- The soft foot at each end of a spraying drone's two landing skids.
- Datum: the end of the skid tube, on its axis; distances run back along the tube.
- The tube is 18 mm outside, with a sawn end. Its axis lies 17 mm above the ground.
- A leg joint begins 207 mm back.
- Load: 108 N per foot at rest, twice that in a hard landing, on stones or stubble.
- It must stay on by itself and be replaceable by hand.
- Mud, rain, pesticide.
- 4,000 a year.

To soften landings and protect the tube's end, the foot is a closed foam sock, moulded round a pin. Foam gives under a stone and adds little weight. It must be a closed-cell foam with a moulded skin: open cells would soak up rain and pesticide, and wet the hands that change the foot.

The outside is 34 mm, so the foot touches the ground when the tube's axis is 17 mm up. The bore is 16.5 mm on an 18 mm tube; the foam stretches by 1.5 mm to grip without glue or a clamp, so that a worn foot pulls off by hand. A moulded foam bore can come out half a millimetre wide, which still leaves 1 mm of stretch; a 17.4 mm bore would then keep only 0.1 mm, and the foot could slip off. Soapy water helps a new foot onto the tube, and it grips fully once that has dried.

It covers 192 mm of tube and stops 15 mm short of the leg joint. In a hard landing on flat ground 216 N spreads over about 18 × 192 mm, which is 0.06 MPa. Under the tube there are about 8 mm of foam. On a stone that bears on 20 mm of the foot's length it is 216 / (18 × 20) = 0.6 MPa, which squashes a soft foam almost flat: there the foot keeps the stone off the metal but hardly softens the blow.

Beyond the tube's end the foam is 8 mm thick and closed, which covers the sawn edge. The inner end tapers over 10 mm, from 34 to 26 mm, so that stubble catches it less; a blunt step of about 4 mm is left on the tube.

CAD program (FreeCAD, mm):

```python
"""Skid sleeve. z runs from its open inner end toward the tube's end, which is at z = 192; FOOT_FROM counts from the tube's middle."""

import FreeCAD as App
import Part
from FreeCAD import Vector

LEG_D = 18
SKID_LENGTH, FOOT_D, FOOT_FROM, FOOT_LENGTH = 570, 34, 93, 200

FOOT_BORE, FOOT_DEPTH = LEG_D - 1.5, SKID_LENGTH / 2 - FOOT_FROM  # the foam grips by its stretch, also when the bore is moulded 0.5 wide


def make_skid_sleeve():
    lead_in = Part.makeCone((FOOT_D - 8) / 2, FOOT_D / 2, 10)
    body = Part.makeCylinder(FOOT_D / 2, FOOT_LENGTH - 10, Vector(0, 0, 10))
    bore = Part.makeCylinder(FOOT_BORE / 2, FOOT_DEPTH)
    sleeve = lead_in.fuse(body).cut(bore).removeSplitter()
    end_edges = [e for e in sleeve.Edges if abs(e.CenterOfMass.z - FOOT_LENGTH) < 1e-3]
    return sleeve.makeFillet(3, end_edges)


result = make_skid_sleeve()
Part.show(result)
```
